Two sliding stages of a square telescopic column are guided by pads in the gap between one anodised aluminium tube and the next, four to a row and 16 to a column, for 60 columns a year. The gap is 2.0 mm a side but varies by 0.3 from tube to tube, so steel shims of 0.05 to 0.75 mm, with 5 mm holes, will be laid under each pad to set the play. Each pad sits on a wall, 3 mm thick or more, that has two 4 mm holes, 90 mm apart across the column and 14 mm from the tube's end. It bears up to 500 N while sliding slowly, in damp air and without grease.

The pad must be thin enough for the tightest gap and still leave room for a shim. At 1.57 mm thick it needs 0.43 under it in the nominal gap, about the middle of the shims' range, so wide and narrow tubes can both be set.

It is 104 mm across the column and 26 along it, which brings 500 N down to 0.18 MPa. Acetal runs dry on anodised aluminium at that pressure and hardly swells in damp air.

Sliding tries to carry the pad along. At a friction of 0.25 that is about 62 N on each of two pegs, or 5 MPa of shear. The pegs are milled in one piece with the pad and are 4.08 mm across for a press fit. They reach 2.9 mm below it, so they enter the wall by 2.15 with the thickest shim and don't come through with the thinnest. A 0.3 mm chamfer starts them.

The part in FreeCAD (millimetres):

```python
"""Guide pad. x along the column, z from the tube's wall; the pegs pass through the shim"""

import FreeCAD as App
import Part
from FreeCAD import Vector

PAD_L = 26
PAD_W = 104
PAD_T = 1.57
PAD_R = 3
PAD_SHIM_T = 0.4
PEG_D = 4
PEG_FIT = 0.08
PEG_L = 2.5
PEG_CHAMFER = 0.3
PEG_PITCH = 90


def rod(d, z0, z1, x, y):
    return Part.makeCylinder(d / 2, z1 - z0, Vector(x, y, z0))


pad = Part.makeBox(PAD_L, PAD_W, PAD_T, Vector(-PAD_L / 2, -PAD_W / 2, PAD_SHIM_T))
corners = [e for e in pad.Edges if abs(e.Length - PAD_T) < 1e-6]
pad = pad.makeFillet(PAD_R, corners)

pegs = [rod(PEG_D + PEG_FIT, -PEG_L, PAD_SHIM_T, 0, y) for y in (-PEG_PITCH / 2, PEG_PITCH / 2)]
pad = pad.multiFuse(pegs).removeSplitter()

tips = [e for e in pad.Edges if abs(e.CenterOfMass.z + PEG_L) < 1e-6]
pad = pad.makeChamfer(PEG_CHAMFER, tips)

result = pad
Part.show(result)
```
